Carries the tail thruster and ties the rear of an underwater vehicle together. Datum: centre of the housing's rear cap, mm aft, angles from the top.
- Cap: M3 threads on a 108 circle at ±43, ±80, ±155°. Seal-screw heads, 5.5 x 3, stand on it every 60°. Cable fittings fill radius 41.
- Thruster: mount face 52 aft, 10 below centre, four M3 on a 19 circle. 23 N up or down, axis 101 aft.
- Keel rod: 8 diameter, 80 below, pulls up to 167 N. Floor: 98 below.
- Two battery tubes, undersides at radius 71.5, ±53.3°. Each lid is held by a sideways M3 screw at radius 66.5, 44 aft.
- Cables to grip: 6 mm each side and one 4.5 mm, at ±32°, about radius 62, under screwed keepers; 7.5 and 6 mm ahead of the thruster.
- 30 a year.

So many directions in one part, at 30 a year, call for powder-printed PA12.

The base is a ring 9 thick with a 92 bore, which leaves 5 mm round the cable fittings. Pockets 3.5 deep swallow the seal screws' heads, so the ring seats flat and those screws clamp metal to metal.

A fork reaches aft to the thruster. Its arms are 8 wide and 28 high, since the thrust is vertical: 23 N x 92 mm over both arms is about 1 MPa. The space between them stays open for cables turning into the cap.

Two stays, 10 x 6, run 0.5 mm under the battery tubes and carry bosses for the lid screws' inserts. A skid below takes the rod in an 8.5 bore and reaches the floor line. Blocks at ±32 degrees have a round bed for each cable size, and lugs on the fork have tunnels for cable ties.

CAD program (CadQuery, mm):

```python
"""Tail frame. Seats on the rear cap at y = 0, over the heads of its seal screws. Two stays reach the battery caps, and a fork holds the tail thruster.

x points to port and z up. Names that end in _Y are stations from the vehicle's nose; TAIL_Y, 328, is the cap's outer face, which is y = 0 in the part."""

import math
import cadquery as cq

M3_CLEAR = 3.4
M3_CBORE = 6.2
INSERT_D = 4
INSERT_HOLE = 5.5
LIP_T = 6
CAP_SCREWS = 6
MAIN = dict(length=292.5, screw_r=54)
BATTERY = dict(od=88.9, length=222.5)
BEZEL_Y = 2
BEZEL_T = 5.5
REAR_CAP_T = 6
VIEWPORT_RIM = 10
VIEWPORT_Y = BEZEL_Y + BEZEL_T
FRONT_FLANGE_Y = VIEWPORT_Y + VIEWPORT_RIM
REAR_FLANGE_Y = FRONT_FLANGE_Y + 2 * LIP_T + MAIN["length"]
TAIL_Y = REAR_FLANGE_Y + REAR_CAP_T
BATTERY_R, BATTERY_ANGLE, BATTERY_Y = 116, 53.3, 136.5
BATTERY_CAP_T = 5
BATTERY_FRONT_Y = BATTERY_Y + BATTERY_CAP_T
BATTERY_REAR_Y = BATTERY_FRONT_Y + 2 * LIP_T + BATTERY["length"]
BATTERY_END_Y = BATTERY_REAR_Y + BATTERY_CAP_T
THRUSTER_LEAD = dict(jacket=6)
LAMP_LEAD = dict(jacket=4.5)
SUPPLY_LEAD = dict(jacket=7.5)
EAR_T = 6
UNDER_BATTERY = BATTERY_R - BATTERY["od"] / 2 - 0.55
TAIL_T, TAIL_R, TAIL_BORE, HEAD_POCKET = 9, 58.5, 92, 3.5
TAIL_SCREW_ANGLES = (43, 80, 155)
KEEPER_ANGLE = 32
KEEPER_R = 65
KEEPER_END = 4.5
KEEPER_INNER, KEEPER_KNEE, KEEPER_OUTER_X = -9.5, 6, 43.5  # outboard of its knee it is level, so that a driver passes the battery
NOTCH_W, NOTCH_H, THRUSTER_BED, LAMP_BED, BED_SUNK = 11, 3.5, 2.4, -3.2, 0.5
TIE_W = 3.6
TIE_T = 1.2
TIE_PLAY = 0.4
TIE_Z, FEED_TIE_X, TAIL_TIE_X, TIE_LUG = 7, -19, -7, (15, 10)
STAY_W, STAY_T = 10, 6
STAY_BOSS_D = 9
STAY_SCREW_Y = 372
FORK_T, FORK_WEB, FORK_H, FORK_BEND = 8, 9, 28, 26
KEEL_Z = -80
KEEL_BORE = 8.5
SKID_W = 18
SKID_ROOT = 28
SKID_L = 14
SKID_Z = -98
MOUNT_R, MOUNT_Z, MOUNT_CIRCLE = 49, 27, 19  # T100 mount: four M3 on a 19 circle
MOUNT_GRIP = 6
TAIL_THRUSTER_Y, TAIL_THRUSTER_Z = 429, 17
AHEAD = cq.Vector(0, -1, 0)
SIDES = (1, -1)


def around(angle, r, y=0, aside=0):
    """A point r from the main axis and aside from that radius, at station y."""
    c, s = math.cos(math.radians(angle)), math.sin(math.radians(angle))
    return cq.Vector(r * s + aside * c, y, r * c - aside * s)


def pin(at, way, d, depth):
    """A cylinder that goes into the work from a point on its face; way points out of the work."""
    return cq.Solid.makeCylinder(d / 2, depth, at, -way)


def radial_plane(side):
    """Through the main axis and a battery's: x runs outward, y aft."""
    return cq.Plane(cq.Vector(0, 0, 0), around(side * BATTERY_ANGLE, 1), -around(side * BATTERY_ANGLE, 0, aside=1))


stay_end, mount_y, mount_z = BATTERY_END_Y - TAIL_Y, TAIL_THRUSTER_Y - MOUNT_R - TAIL_Y, TAIL_THRUSTER_Z - MOUNT_Z
fork_w = TAIL_BORE + 2 * FORK_T - 2
fork_inner = mount_y - FORK_WEB

fork_gap = (
    cq.Workplane("XY", origin=(0, fork_inner - 3 * mount_y / 2, mount_z))
    .box(fork_w - 2 * FORK_T, 3 * mount_y, FORK_H)
    .edges("|Z")
    .fillet(FORK_BEND)
)
frame = (
    cq.Workplane("XY", origin=(0, 0, mount_z))
    .box(fork_w, mount_y, FORK_H, centered=(True, False, True))
    .edges("|Z and >Y")
    .fillet(FORK_BEND + FORK_T)
    .cut(fork_gap)
)
frame = frame.union(cq.Workplane("XZ").circle(TAIL_R).extrude(-TAIL_T))

# A lug under the hull for the keel rod; on deck it keeps the ballast weights on that rod off the floor.
skid_top, foot = -TAIL_BORE / 2 - 1, SKID_Z + SKID_W / 2
skid = (
    cq.Workplane("XZ")
    .moveTo(-SKID_ROOT / 2, skid_top)
    .lineTo(-SKID_W / 2, KEEL_Z)
    .lineTo(-SKID_W / 2, foot)
    .threePointArc((0, SKID_Z), (SKID_W / 2, foot))
    .lineTo(SKID_W / 2, KEEL_Z)
    .lineTo(SKID_ROOT / 2, skid_top)
    .close()
    .moveTo(0, KEEL_Z)
    .circle(KEEL_BORE / 2)
    .extrude(-SKID_L)
)
frame = frame.union(skid)

# Blocks under the keepers, each with a bed for a thruster's cable and one for a lamp's
root = around(KEEPER_ANGLE, TAIL_BORE / 2 + 3, 0, KEEPER_INNER - KEEPER_END)
inner = around(KEEPER_ANGLE, KEEPER_R, 0, KEEPER_INNER - KEEPER_END)
knee = around(KEEPER_ANGLE, KEEPER_R, 0, KEEPER_KNEE)
outer_x = KEEPER_OUTER_X + KEEPER_END
keeper_slope = cq.Plane(around(KEEPER_ANGLE, KEEPER_R), around(KEEPER_ANGLE, 0, aside=1), AHEAD)
block = (
    cq.Workplane("XZ")
    .polyline([(inner.x, inner.z), (knee.x, knee.z), (outer_x, knee.z), (outer_x, TAIL_R / 2), (root.x, root.z)])
    .close()
    .extrude(-TAIL_T)
    .cut(cq.Workplane(keeper_slope).center(0, -NOTCH_H / 2).rect(NOTCH_W, NOTCH_H).extrude(-TAIL_T))
)
for aside, lead in ((THRUSTER_BED, THRUSTER_LEAD), (LAMP_BED, LAMP_LEAD)):
    bed_r = lead["jacket"] / 2
    block = block.cut(cq.Workplane(keeper_slope).center(aside, -BED_SUNK - bed_r).circle(bed_r).extrude(-TAIL_T))
block = block.cut(pin(around(KEEPER_ANGLE, KEEPER_R, TAIL_T / 2, KEEPER_INNER), around(KEEPER_ANGLE, 1), INSERT_D, INSERT_HOLE))
block = block.cut(pin(cq.Vector(KEEPER_OUTER_X, TAIL_T / 2, knee.z), cq.Vector(0, 0, 1), INSERT_D, INSERT_HOLE))
frame = frame.union(block).union(block.mirror("YZ"))

for x, lead in ((FEED_TIE_X, SUPPLY_LEAD), (TAIL_TIE_X, THRUSTER_LEAD)):  # lugs on the fork, with tunnels for the cable ties
    lug = cq.Workplane("XY", origin=(x, fork_inner, TIE_Z)).box(TIE_LUG[0], FORK_T, TIE_LUG[1], centered=(True, False, True))
    # A band round a cable that lies against the fork, and round a post behind that face
    d = lead["jacket"]
    band_d = d + 2 * (TIE_T + TIE_PLAY)
    tunnel = (
        cq.Workplane("XY", origin=(x, fork_inner - d / 4, TIE_Z))
        .slot2D(d / 2 + band_d, band_d, 90)
        .slot2D(d / 2 + d, d, 90)
        .extrude(TIE_W / 2 + TIE_PLAY, both=True)
    )
    frame = frame.union(lug).cut(tunnel)

stay_inner = UNDER_BATTERY - STAY_T
stay = [(TAIL_BORE / 2 + 4, 0), (UNDER_BATTERY, 0), (UNDER_BATTERY, stay_end + EAR_T), (stay_inner, stay_end + EAR_T),
        (stay_inner, 3 * TAIL_T), (TAIL_BORE / 2 + 13, TAIL_T), (TAIL_BORE / 2 + 4, TAIL_T)]
for s in SIDES:
    hole = around(s * BATTERY_ANGLE, UNDER_BATTERY - STAY_BOSS_D / 2, STAY_SCREW_Y - TAIL_Y, s * STAY_W / 2)
    way = around(s * BATTERY_ANGLE, 0, aside=s)
    frame = (
        frame.union(cq.Workplane(radial_plane(s)).polyline(stay).close().extrude(STAY_W / 2, both=True))
        .union(pin(hole, way, STAY_BOSS_D, STAY_W))
        .cut(pin(hole, way, INSERT_D, INSERT_HOLE + 1))
    )

frame = frame.cut(cq.Workplane("XZ").circle(TAIL_BORE / 2).extrude(-TAIL_T))
frame = frame.cut(cq.Workplane("XZ").polarArray(MAIN["screw_r"], 90, 360, CAP_SCREWS).circle(M3_CBORE / 2).extrude(-HEAD_POCKET))
tail_holes = [around(s * a, MAIN["screw_r"]) for s in SIDES for a in TAIL_SCREW_ANGLES]
frame = frame.cut(cq.Workplane("XZ").pushPoints([(p.x, p.z) for p in tail_holes]).circle(M3_CLEAR / 2).extrude(-TAIL_T))

# Holes for the thruster's M3 cap screws, whose heads seat in the fork's web
mount = cq.Workplane("XZ", origin=(0, mount_y - MOUNT_GRIP, mount_z)).polarArray(MOUNT_CIRCLE / 2, 0, 360, 4)
frame = frame.cut(mount.circle(M3_CLEAR / 2).extrude(-MOUNT_GRIP))
mount = cq.Workplane("XZ", origin=(0, mount_y - MOUNT_GRIP, mount_z)).polarArray(MOUNT_CIRCLE / 2, 0, 360, 4)
frame = frame.cut(mount.circle(M3_CBORE / 2).extrude(4))

result = frame
```
